The rotating grip of a hand crank needs a pin to turn on. Distances count outward from the crank arm's outer face.

- The arm is 12 mm thick and tapped M8 right through. Its inner face has a 90° countersink, 9.5 mm across. The machine's base passes 5 mm inside that face.
- The grip is 52 mm long and begins at 5.7. Its bore is 6.5 mm in diameter and 45 mm long, and opens into a 10 mm recess at the outer end.
- The grip must turn freely with little end play, and be held by an M4 screw and a 9 mm washer in the recess.
- In a jam, 200 N acts across the middle of the grip.
- The pin must not unscrew in use, whichever way the crank is turned.
- 4,000 a year; oily hands, damp sheds.

Turning both ways would loosen a plain stud. This one is screwed through the arm from the inner side until its countersunk head seats, and thread locker keeps it there. The head stands 0.5 mm proud, 4.5 mm from the base.

The M8 stud is 18 mm long and ends in a shoulder 5.5 mm outside the arm. From there a 6.3 mm journal runs on for 45.4 mm, which gives the grip 0.2 mm of play in its bore and 0.4 mm endwise. An M4 thread in the end takes the retaining screw.

The jam's lever to the arm's face is 31.7 mm, so the thread carries 6.3 N m there. On a core of 6.47 mm that is 238 MPa, which calls for 42CrMo4.

Two flats, 5.5 mm apart, let a spanner tighten it and disappear under the grip. A relief behind the head lets the thread run out and the cone seat fully. The part is turned from bar and zinc plated.

The model, in OpenSCAD:

```openscad
// Spindle. Screwed through the arm from the inner side, until its head seats. Origin: the shoulder between the M8 stud and the grip's journal.

$fn = 96;

M4 = 4;
M8 = 8;
PITCH = 0.7;  // of M4
CHAMFER = 0.5;
STUD_L = 18;
STUD_PROUD = 0.5;
STUD_HEAD = 9.5;
STUD_CONE = (STUD_HEAD - M8) / 2;  // the head seats in a countersink in the arm
STUD_RELIEF = 2;
SPANNER = 5.5;  // flats under the grip
SPANNER_AT = 14;
SPANNER_W = 5;
GRIP_L = 52;
GRIP_BORE = 6.5;
GRIP_WELL = 7;
GRIP_PLAY = 0.2;
JOURNAL_D = GRIP_BORE - GRIP_PLAY;
JOURNAL_L = GRIP_L - GRIP_WELL + 2 * GRIP_PLAY;
JOURNAL_TAP = 9;

eps = 0.01;
seat = STUD_PROUD - STUD_L;

module section() {
    polygon([
        [0, -STUD_L],
        [STUD_HEAD / 2 - STUD_PROUD / 2, -STUD_L],
        [STUD_HEAD / 2, -STUD_L + STUD_PROUD / 2],
        [STUD_HEAD / 2, seat],
        [M8 / 2, seat + STUD_CONE],
        [JOURNAL_D / 2, seat + STUD_CONE],
        [JOURNAL_D / 2, seat + STUD_CONE + STUD_RELIEF],
        [M8 / 2, seat + STUD_CONE + STUD_RELIEF],
        [M8 / 2, -CHAMFER],
        [M8 / 2 - CHAMFER, 0],
        [JOURNAL_D / 2, 0],
        [JOURNAL_D / 2, JOURNAL_L],
        [0, JOURNAL_L]
    ]);
}

// a blind hole, down from the journal's end
module hole(d, depth) {
    translate([0, 0, JOURNAL_L - depth])
        cylinder(d = d, h = depth + eps);
}

module spindle() {
    difference() {
        rotate_extrude() section();
        for (a = [0, 180])
            rotate([0, 0, a])
                translate([SPANNER / 2, -M8 / 2, SPANNER_AT])
                    cube([M8, M8, SPANNER_W]);
        hole(M4, JOURNAL_TAP);
        hole(M4 - PITCH, JOURNAL_TAP + 3 * PITCH);
    }
}

spindle();
```
